Tennis balls of 67 mm tend to arch over the slow rotor of an outdoor ball feeder, and this part, turning with the rotor 24 mm off its axis, must break those arches yet give way at 40 to 60 N instead of jamming. It stands in a round cup, 18 mm across, about 20 mm deep at its middle. The cup's floor is the datum: 2 mm thick, with an 11 mm hole through it and 17 mm of free room below. A fixed steel guard passes 34 mm from the part's centre line, 21 mm above the datum. It must go in by hand from above and stay in. 10,000 a year are needed, for use in sun and rain.

Giving way and springing back, thousands of times outdoors, is a job for rubber. EPDM stands sun and rain, and at 70 Shore A it has a modulus of about 5.5 MPa.

The finger is 76 mm long, so 56 mm stands above the cup, most of a ball's diameter. It tapers from 18 to 16.4 mm and ends in a round tip that doesn't catch felt. A 50 N push halfway up the free length bends it by about 15 mm.

Below the shoulder a stem of 11 mm passes through the floor, and a barb 12.6 mm across snaps out underneath. A 6 mm bore runs through the stem and 14 mm up into the body, so that the barb can squeeze inward on its way through the hole, and can also strip out of a plain two-plate mould.

CAD program (CadQuery, mm):

```python
"""Horn. A rubber finger; the barb of its hollow stem snaps through the floor of its cup."""

import cadquery as cq

ROTOR_WALL = 2
HORN_D = 18
HORN_TIP_D = 16.4
HORN_L = 76
HORN_STEM_D, HORN_BARB, HORN_BARB_L, HORN_BORE, HORN_BORE_TOP = 11, 0.8, 5, 6, 14

stem, tip, bore, end = HORN_STEM_D / 2, HORN_TIP_D / 2, HORN_BORE / 2, -ROTOR_WALL - HORN_BARB_L

profile = (
    cq.Sketch()
    .polygon([
        (bore, end), (stem - 1, end), (stem + HORN_BARB, -ROTOR_WALL - 1), (stem + HORN_BARB, -ROTOR_WALL), (stem, -ROTOR_WALL), (stem, 0),
        (HORN_D / 2, 0), (tip, HORN_L), (0, HORN_L), (0, HORN_BORE_TOP), (bore - 0.3, HORN_BORE_TOP), (bore, end)])
    .vertices(cq.selectors.NearestToPointSelector((tip, HORN_L, 0)))
    .fillet(tip - 1)
    .reset()
    .vertices(cq.selectors.NearestToPointSelector((bore - 0.3, HORN_BORE_TOP, 0)))
    .fillet(2)
    .reset()
)

result = cq.Workplane("XZ").placeSketch(profile).revolve(360, (0, 0, 0), (0, 1, 0))
```
